- Turns one finger link of a robot gripper. One part number has to serve the left and the right finger.
- Datum: the middle of the link, along the pivot's axis.
- Link: 12 mm thick, −6 to 6 mm, with an 8 mm bore and a cross hole for a 2.5 mm pin.
- Mating gear: module 1, 20 teeth, 20° pressure angle, 22 mm away, with its face from 8 to 14 mm. It is steel for one finger and brass for the other.
- Bushes: 6 mm bore, at −12.2 to −6.2 mm and at 14.2 to 20.2 mm. The space is free from −15 to 26 mm.
- Torque: 4.8 N m when one finger jams and takes the servo's whole peak.
- It swings about 61° and back, with little grease.
- Volume: 20 a year.

Centre distance and mating gear leave 24 teeth of module 1. Gear, link seat and both journals are made as one piece, so no joint between them can slip.

At 4.8 N m the tooth force is 4.8 / 0.012 = 400 N. On a 6 mm face that bends the tooth with 400 / (6 × 1 × 0.34) = 200 MPa, which C45 takes without hardening. Its flanks don't: against the steel gear, 426 N square to the flank and a combined radius of 1.87 mm give √(426 / 6 × 115000 / (π × 1.87)) = 1180 MPa, where soft C45 stands about 600 MPa in daily use and 950 MPa in a rare jam. So the teeth must be induction hardened to at least 50 HRC after hobbing, which also slows their wear with little grease. The mating gears take the same 426 N. The steel one needs the same hardening. The brass one sees √(426 / 6 × 75000 / (π × 1.87)) = 950 MPa, which dents brass, so it must be hardened steel too, with a bronze bush in its bore. The blank is turned first: 5.96 mm journals, a 7.98 mm seat for the link, and a 12 mm shoulder that sets the link off from the teeth. Then it is hobbed.

The cross pin carries 4.8 N m / 8 mm = 600 N in double shear, about 120 MPa. Its hole is drilled after hobbing, in a jig that holds the gear by a tooth gap, because the hob starts its teeth anywhere on the blank. It stands a quarter pitch, 3.75°, off a tooth. That way the same part times both fingers alike.

The model, in CadQuery:

```python
"""Knuckle gear. A pinion with its journals and the seat of the outer knuckle."""

import math
import cadquery as cq

PLAY = 0.04
PRESS = 0.02
SLIP = 0.02
LINK_THICK = 12
GEAR_MODULE = 1
KNUCKLE_TEETH = 24
GEAR_Y = 8
GEAR_WIDE = 6
BACKLASH = 0.1
BUSH = (6, 8, 6)
OUTER_KNUCKLE = (14, 8)
CROSS_PIN, TOOTH_TURN = (2.5, 12), 90 / KNUCKLE_TEETH  # through knuckle and pinion; a tooth lies a quarter pitch off the knuckle, so that both fingers are alike


def gear_outline(teeth, z):
    """Involute teeth of 20 degrees, one of them on +X."""
    pitch = teeth * GEAR_MODULE / 2
    base, root, tip = pitch * math.cos(math.radians(20)), pitch - 1.25 * GEAR_MODULE, pitch + GEAR_MODULE
    radii = [base + (tip - base) * k / 4 for k in range(5)]

    def involute(r):
        a = math.acos(min(base / r, 1))
        return math.tan(a) - a

    def half(r):
        return (math.pi * GEAR_MODULE / 2 - BACKLASH) / (2 * pitch) + involute(pitch) - involute(r)

    def at(r, way, step):
        a = 2 * math.pi * step / teeth + way * half(r)
        return r * math.cos(a), r * math.sin(a)

    outline = cq.Workplane("XY", origin=(0, 0, z)).moveTo(*at(root, -1, 0))
    for k in range(teeth):
        outline = (
            outline.lineTo(*at(base, -1, k))
            .spline([at(r, -1, k) for r in radii[1:]], includeCurrent=True)
            .threePointArc(at(tip, 0, k), at(tip, 1, k))
            .spline([at(r, 1, k) for r in radii[-2::-1]], includeCurrent=True)
            .lineTo(*at(root, 1, k))
            .threePointArc(at(root, 0, k + 0.5), at(root, -1, k + 1))
        )
    return outline.close()


journal, seat, top = BUSH[0] - PLAY, OUTER_KNUCKLE[1] - SLIP, GEAR_Y + GEAR_WIDE

journals = (
    cq.Workplane("XY", origin=(0, 0, -13))
    .circle(journal / 2)
    .extrude(13 + top + 7)
    .faces("<Z or >Z")
    .edges()
    .chamfer(0.4)
)
knuckle_seat = (
    cq.Workplane("XY", origin=(0, 0, -LINK_THICK / 2))
    .circle(seat / 2)
    .extrude(LINK_THICK)
    .faces("<Z")
    .edges()
    .chamfer(0.3)
)
hub = cq.Workplane("XY", origin=(0, 0, LINK_THICK / 2)).circle(12 / 2).extrude(top - LINK_THICK / 2)
teeth = gear_outline(KNUCKLE_TEETH, GEAR_Y).extrude(GEAR_WIDE)
cross_pin = (
    cq.Workplane("XZ")
    .circle((CROSS_PIN[0] - PRESS) / 2)
    .extrude(seat, both=True)
    .rotate((0, 0, 0), (0, 0, 1), -TOOTH_TURN)
)

result = journals.union(knuckle_seat).union(hub).union(teeth).cut(cross_pin)
```
